Each end of a robot's push rod hangs on a pin that is held from one side only. Your part fills the gap between the supporting lever and the rod's bearing, and must keep the pin from tipping.

Measure from the lever's seat, a flat counterbore 41 mm in diameter. The rod's side face is 8 mm away. A lip seal, 25 × 40 × 7, sits in the rod from 8 to 15 mm and runs on your part. The bearing's inner ring, 17 mm in bore, ends at 16 mm. The pin is 16.99 mm thick and pulls the whole stack together with about 60 kN. The rod's force, up to 11.3 kN across the pin, acts 31 mm from the seat. The joint swings through 130° in grease, with welding dust outside. Two per robot, 800 a year.

The rod's force tips the joint with 11.3 kN × 31 mm = 350 N m. On the 17 mm pin alone that would be 726 MPa. A wide foot lets the clamped joint take it instead. I give the spacer a 40 mm flange, nearly the full width of the seat. For a ring of 40 by 17 mm the face stays closed all round from about 59 kN of clamping, and it can't tip over its edge above 18 kN.

The flange is 7 mm thick and stops 1 mm short of the turning rod. From there a 25 mm neck runs to the bearing ring, for 16 mm in all, and carries the seal. The 17.1 mm bore slides over the pin.

It is turned from 42CrMo4 bar, because 60 kN on the 199 mm² of the neck's end face, inside its chamfers, is about 300 MPa. The outside is ground for the seal lip, and a chamfer at the neck's end leads the lip on.

The model, in build123d:

```python
"""Rod spacer."""

from build123d import *

LEAD_IN = 0.6  # chamfer round the neck's end, for the seal lip
ROD_BEARING = (17, 40, 13.25, 11, 12)
PIVOT_SEAT_D = 41
PIVOT_SEAT_Y = 27
EYE_SIDE = 19
SEAL_W = 7
EYE_WEB = (ROD_BEARING[2] - EYE_SIDE, EYE_SIDE - SEAL_W - 1 - ROD_BEARING[2])  # the faces of a shoulder inside the rod; the bearing's outer ring rests on the second. Like PIVOT_SEAT_Y and EYE_SIDE, they count from the rod's middle plane toward the lever
ROD_SPACER_L, ROD_SPACER_FLANGE = PIVOT_SEAT_Y - EYE_WEB[1] - ROD_BEARING[2], PIVOT_SEAT_Y - EYE_SIDE - 1
ROD_SPACER = [(17.1, 0, 0.3), (PIVOT_SEAT_D - 1, 0, 0.3), (PIVOT_SEAT_D - 1, ROD_SPACER_FLANGE, 0.3), (25, ROD_SPACER_FLANGE), (25, ROD_SPACER_L, LEAD_IN), (17.1, ROD_SPACER_L, 0.3)]
profile = ROD_SPACER

with BuildPart() as piece:
    with BuildSketch(Plane.XZ) as half:
        Polygon(*[(p[0] / 2, p[1]) for p in profile], align=None)
        for d, z, size in (p for p in profile if len(p) == 3):
            corner = half.vertices().sort_by_distance((d / 2, z, 0))[0]
            if size > 0:
                chamfer(corner, size)
            else:
                fillet(corner, -size)
    revolve(axis=Axis.Z)

result = piece.part
```
